Two wrist joints of a welding robot each turn on a crossed roller bearing, 80 × 96 × 8 mm. We need one part, used at both, that clamps the outer ring in its housing and holds the joint's seal.

Datum is the housing's face on the joint's axis; the outer ring lies nominally level with it, on a shim that the fitter picks between 0.3 and 0.7 mm. The housing is 116 mm across there and has six M4 threads on a 106 mm circle. The turning shaft is 85 mm across, and its bought seal is 85 × 92 × 4. Only 8 mm beyond the face, the next link sweeps past, so nothing may stand higher. Fresh grease is pumped in from the bearing's side and must not push the seal out. The load tilts the bearing with about 30 N m. Spatter and dust outside. 2,000 a year.

Eight millimetres of height have to hold a ring clamp, a seal and screw heads. I make the part 7 mm thick, so the next link clears it by 1 mm.

The seal's seat is 92 mm across and opens toward the bearing. The rim beside it therefore covers the outer ring from 92 to 96 mm. Being flat, it clamps the ring only if that stands proud, so the fitter picks the shim to leave the ring a few hundredths of a millimetre above the housing's face. Liquid gasket between rim and housing fills the gap that this leaves, and keeps the grease in. At the far side a lip 1.5 mm thick closes in to 87 mm. Pumped grease presses the seal against that lip instead of out of the joint, and the lip still clears the shaft by 1 mm.

Six M4 screws sit in counterbores 4.2 mm deep, so their heads stay below the surface. The tilting load adds only about 4 × 30 / (6 × 0.106) = 190 N to each, so 6061-T6 is strong enough. The part is turned, drilled, and painted against spatter.

The model, in FreeCAD:

```python
"""Bearing retainer. Its seal goes in from the bearing's side, against a lip that holds it when grease is pumped."""

import math
import FreeCAD as App
import Part
from FreeCAD import Vector

Z = Vector(0, 0, 1)
ORIGIN = Vector(0, 0, 0)
CLEARANCE = {4: 4.5, 5: 5.5, 6: 6.6, 8: 9, 10: 11, 12: 13.5, 16: 17.5, 20: 22}
COUNTERBORE = {4: 8, 5: 10, 6: 11, 8: 14, 10: 17, 12: 19, 16: 32}


def circle_of(diameter, count):
    """Evenly spaced points on a bolt circle."""
    angles = [2 * math.pi * i / count for i in range(count)]
    return [Vector(diameter / 2 * math.cos(a), diameter / 2 * math.sin(a), 0) for a in angles]


WRIST_DRUM = 116
WRIST_SEAL = (85, 92, 4)
RETAINER_THICK = 7
RETAINER_LIP = 1.5
RETAINER_CIRCLE = 106
RETAINER_SCREWS = circle_of(RETAINER_CIRCLE, 6)
SCREW_D = 4
SCREW_GRIP = 2.8


def chamfered(profile):
    """The corners of a profile that is given as (radius, height) or (radius, height, chamfer)."""
    corners = []
    for before, here, after in zip([profile[-1], *profile], profile, [*profile[1:], profile[0]]):
        p = Vector(here[0], 0, here[1])
        if len(here) > 2:
            for q in (before, after):
                corners.append(p + (Vector(q[0], 0, q[1]) - p).normalize() * here[2])
        else:
            corners.append(p)
    return corners


def spun(profile):
    """A solid of revolution."""
    corners = chamfered(profile)
    return Part.Face(Part.makePolygon(corners + corners[:1])).revolve(ORIGIN, Z, 360)


def cleared(body, spots, d, grip, sunk):
    """The clearance holes of a set of screws, counterbored by sunk."""
    body = body.cut([Part.makeCylinder(COUNTERBORE[d] / 2, sunk + 1, p + Z * grip) for p in spots])
    return body.cut([Part.makeCylinder(CLEARANCE[d] / 2, grip + sunk + 1, p - Z * 0.5) for p in spots])


bore, seat, rim, lip = WRIST_SEAL[0] / 2 + 1, WRIST_SEAL[1] / 2, WRIST_DRUM / 2, RETAINER_THICK - RETAINER_LIP
retainer = spun([(seat, 0, 0.3), (rim, 0, 0.3), (rim, RETAINER_THICK, 0.3), (bore, RETAINER_THICK, 0.3), (bore, lip), (seat, lip)])
retainer = cleared(retainer, RETAINER_SCREWS, SCREW_D, SCREW_GRIP, sunk=RETAINER_THICK - SCREW_GRIP)

result = retainer
Part.show(result)
```
